Background: at the tail of a racing quadcopter, one plate holds down the roots of both rear arms. The battery lead leaves just above it and gets pulled by its plug.

Requirements, in mm from the middle of the board stack, with the tail towards +y:
- M3 bolts rise at (±11.5, 35) into standoffs 5.6 across, which stand on this plate.
- M3 bolts rise at (±23.73, 42.79) into nuts that stay in the plate: knurled shank 4.3 across and 1.8 long, clear of the arm below.
- Per arm, 87 N upward at the outer bolt and 72 N downward at the inner, shared with the floor plate under the arms.
- Anchor the lead near the centre line, behind the standoffs, with small cable ties up to 3.6 wide and 1.3 thick.
- Two lead cores come up ahead of the plate, as far back as y = 26.5.
- Electrically insulating.
- 1,000 pieces a year.

The lead needs an anchor on something already bolted down, so the plate grows two small lugs at its rear edge. Each has a slot of 4.2 x 1.8 mm, placed at (±6.5, 41.8), which passes the tie. The slots also set the smallest cutter. The lugs are slender, so I checked them against a really hard yank. One tie runs down through one slot and up through the other, round the lead. A 3.6 mm tie gives way at about 180 N, so each of its two legs brings at most 90 N to its lug. Behind each slot stands 1.3 mm of plate, 2 mm thick. Taken as a beam resting on the slot's two sides, it sees 90 x 1.8 / 4 = 40.5 N mm on a section of 2 x 1.3² / 6 = 0.56 mm³, which is 72 MPa; phenolic laminate breaks at about 100 MPa in bending. The tie therefore goes before the lug, and a new tie mends it.

The rest is a clamp. Phenolic laminate insulates and routs cleanly from sheet. At 2 mm it is just thicker than the 1.8 mm nut shank, which therefore ends short of the arm. The nuts press into square-edged 4.2 mm holes, and the standoff bolts pass through 3.1 mm holes.

Ears run out along the arms to 5.2 mm beyond the outer bolts, where the 87 N acts. The front edge stays behind y = 29, clear of the rising lead cores.

The model, in build123d:

```python
"""Rear clamp plate."""

import math
from build123d import *

CLAMP_T = 2
REAR_POST = (11.5, 35)
REAR_HEADING = 32.5
REAR_PITCH = 14.5
BOLT_HOLE = 3.1  # close on M3, so that an arm can't swing
EAR_W, EAR_END, EAR_R = 9.8, 5.2, 3.8  # round each outer bolt
REAR_CLAMP_NOSE = [(0, 31.8, 20), (11, 29.4, 9)]
REAR_CLAMP_TAIL = [(13, 41.6, 2.5), (9.9, 42.3, 1.2), (8.4, 45.2, 2), (4.6, 45.2, 2), (3.2, 42.5, 1.5)]
TIE_SLOT_AT, TIE_SLOT = (6.5, 41.8), (4.2, 1.8)  # takes a small cable tie
PRESS_HOLE = 4.2  # square-edged, so that the nut's whole head bears; the lead-in is on the nut


def along(post, heading, ahead, aside=0):
    """The point so far along an arm from its post, and so far to its left."""
    c, s = math.cos(math.radians(heading)), math.sin(math.radians(heading))
    return post[0] + ahead * c - aside * s, post[1] + ahead * s + aside * c


def pair(*points):
    """Each point, and its twin on the left side."""
    return [(side * x, y) for x, y in points for side in (1, -1)]


def ear(post, heading, pitch):
    return [(*along(post, heading, pitch + EAR_END, side * EAR_W / 2), EAR_R) for side in (-1, 1)]


REAR_BOLT = along(REAR_POST, REAR_HEADING, REAR_PITCH)
REAR_EAR = ear(REAR_POST, REAR_HEADING, REAR_PITCH)


def rounded(corners):
    """A face through corners (x, y, radius), anticlockwise."""
    with BuildSketch() as face:
        with BuildLine():
            FilletPolyline([c[:2] for c in corners], radius=[c[2] for c in corners], close=True)
        make_face()
    return face.sketch


def symmetric(half):
    """The same, from the corners of the right half."""
    return rounded(half + [(-x, y, r) for x, y, r in reversed(half) if x])


outline = symmetric(REAR_CLAMP_NOSE + REAR_EAR + REAR_CLAMP_TAIL)
with BuildPart() as part:
    extrude(outline, CLAMP_T)
    with BuildSketch():
        with Locations(pair(TIE_SLOT_AT)):
            SlotOverall(*TIE_SLOT, rotation=90)
    extrude(amount=CLAMP_T, mode=Mode.SUBTRACT)
    with Locations(pair(REAR_POST)):
        Hole(BOLT_HOLE / 2)
    with Locations(pair(REAR_BOLT)):
        Hole(PRESS_HOLE / 2)

result = part.part
```
